Requirements for the lower end plate of a vertical axis. The column above it is an open aluminium channel, 90 mm wide, with a ball screw inside. Datum: screw axis and the channel's lower end; y points to the back.

- Steadies the screw's 8 mm end in an 8 x 16 x 5 mm bearing; the screw floats 1 mm along its axis.
- Channel: back face at y = 62, front edges at y = -19. M4 threads at (±30, 57), M3 threads at (±42, -10).
- Two 4 mm dowels stand 8 mm out of the channel at (±39, 57). Their distance may be wrong by 0.22 mm.
- A buffer with an M4 stud at (-21, 19) stops the slide; the drive can press 670 N on it.
- A 2 mm front cover ends here, with M3 screws at x = ±22.
- Yearly quantity 200.

Two round holes would jam on dowels whose distance is uncertain. The left dowel therefore enters a round hole of 4.03 mm, which sets the place. The right one enters a slot, 5 x 4.05 mm, that points at the first: it forgives nearly 0.5 mm in distance but still sets the angle.

The plate is 90 x 79 x 10 mm in 6061-T6, milled. Its front edge lies at y = -17, so the 2 mm cover ends flush with the channel.

The bearing's seat is bored from above, 5 mm deep, over a 13 mm through hole. The remaining 5 mm shoulder carries the outer ring.

With 670 N on the buffer, the plate bends between the side walls. Counting 60 mm of its width, the stress is 10,550 / 1,000 = 11 MPa. Ten millimetres is chosen rather for the edge: it leaves metal round the cover's M3 threads.

The model, in build123d:

```python
"""Z foot."""

from build123d import *

UP = (0, 0, 1)
FRONT = (0, -1, 0)
CUT = Mode.SUBTRACT


def both(width, middle=0):
    return middle - width / 2, middle + width / 2


PITCH = {3: 0.5, 4: 0.7, 5: 0.8, 6: 1, 8: 1.25}  # ISO metric coarse
CLEAR = {3: 3.4, 4: 4.5, 5: 5.5, 6: 6.6, 8: 9}  # ISO 273 medium
COUNTERBORE = {3: 6.5, 4: 8, 5: 10, 6: 11}
DRILL_POINT, LEAD_IN, PRESS = 0.3, 0.5, 0.02  # PRESS: seats of bearings and dowels, under size
PIN_D = 4
SLIP = 0.03
PIN_SLOT_L, PIN_SLOT_W = 5, 4.05  # takes the second pin of a pair that stands in the end of an extrusion
B6000, B708, B688 = (10, 26, 8), (8, 22, 7), (8, 16, 5)  # ISO 15 bearings: bore, outside, width
SEAT_D = {B6000: B6000[1] - PRESS, B708: B708[1] - PRESS, B688: B688[1] - PRESS / 2}  # N7; M7 for the thin ring
Z_W = 90
Z_WALL = 6
Z_FRONT = -19
Z_BACK = 62
Z_END_T = 10
Z_BACK_SCREWS, Z_WALL_SCREWS = [(x, 57) for x in both(60)], [(x, -10) for x in both(Z_W - Z_WALL)]
Z_PINS = [(x, Z_BACK_SCREWS[0][1]) for x in both(Z_W - 2 * Z_WALL)]
Z_COVER_T = 2
Z_COVER_SCREWS = both(44)
Z_BUFFER_AT = (-21, 19)


def disc(d, z, at=((0, 0),), mode=Mode.ADD):
    with Locations(*[(x, y, sum(z) / 2) for x, y in at]):
        Cylinder(d / 2, abs(z[1] - z[0]), mode=mode)


def taper(d, z, mode=Mode.ADD):
    with Locations((0, 0, sum(z) / 2)):
        Cone(d[0] / 2, d[1] / 2, z[1] - z[0], mode=mode)


def field(a, b, radius=0, mode=Mode.ADD):
    """A rectangle of a sketch, by its limits."""
    with Locations((sum(a) / 2, sum(b) / 2)):
        if radius:
            RectangleRounded(abs(a[1] - a[0]), abs(b[1] - b[0]), radius, mode=mode)
        else:
            Rectangle(abs(a[1] - a[0]), abs(b[1] - b[0]), mode=mode)


def seats(points, way, place=Pos()):
    return [place * Plane(Vector(point), z_dir=way).location for point in points]


def bore(points, way, d, depth, lead=0, point=False):
    with Locations(*seats(points, way)):
        disc(d, (-depth, 0), mode=CUT)
        if lead:
            taper((d, d + 2 * lead), (-lead, 0), CUT)
        if point:
            taper((0, d), (-depth - DRILL_POINT * d, -depth), CUT)


def clearance(points, way, m, depth, sunk=0):
    bore(points, way, CLEAR[m], depth)
    if sunk:
        bore(points, way, COUNTERBORE[m], sunk)


def tapped(points, way, m, depth, blind=True):
    bore(points, way, m, depth)
    if blind:
        bore(points, way, round(m - PITCH[m] + 0.01, 1), depth + 2 * PITCH[m], point=True)


def pin_hole_and_slot(points, way, depth, lead=0):
    """A round hole for the first pin of a pair, and for the second a slot that points at it."""
    first, second = map(Vector, points)
    bore([first], way, PIN_D + SLIP, depth, lead)
    with BuildPart() as slot:
        with BuildSketch(Plane.XY.offset(-depth)):
            SlotOverall(PIN_SLOT_L, PIN_SLOT_W)
        extrude(amount=depth)
        if lead:
            with BuildSketch(Plane.XY.offset(-lead)):
                SlotOverall(PIN_SLOT_L + 2 * lead, PIN_SLOT_W + 2 * lead)
            mouth = extrude(amount=2 * lead, mode=Mode.PRIVATE)
            add(mouth.chamfer(lead, None, mouth.faces().sort_by(Axis.Z)[0].edges()))
    with Locations(Plane(second, x_dir=second - first, z_dir=way)):
        add(slot.part, mode=CUT)


def bearing_seat(point, way, bearing, wall, depth=None):
    bore([point], way, bearing[1] - 3, wall)
    bore([point], way, SEAT_D[bearing], depth or bearing[2], LEAD_IN)


front = Z_FRONT + Z_COVER_T
with BuildPart() as foot:
    with BuildSketch():
        field(both(Z_W), (front, Z_BACK), 1)
    extrude(amount=-Z_END_T)
    bearing_seat((0, 0, 0), UP, B688, Z_END_T)
    clearance(Z_BACK_SCREWS, UP, 4, Z_END_T)
    clearance(Z_WALL_SCREWS, UP, 3, Z_END_T)
    pin_hole_and_slot(Z_PINS, UP, Z_END_T, LEAD_IN)
    tapped([Z_BUFFER_AT], UP, 4, Z_END_T, blind=False)
    tapped([(x, front, -Z_END_T / 2) for x in Z_COVER_SCREWS], FRONT, 3, 7)

result = foot.part
```
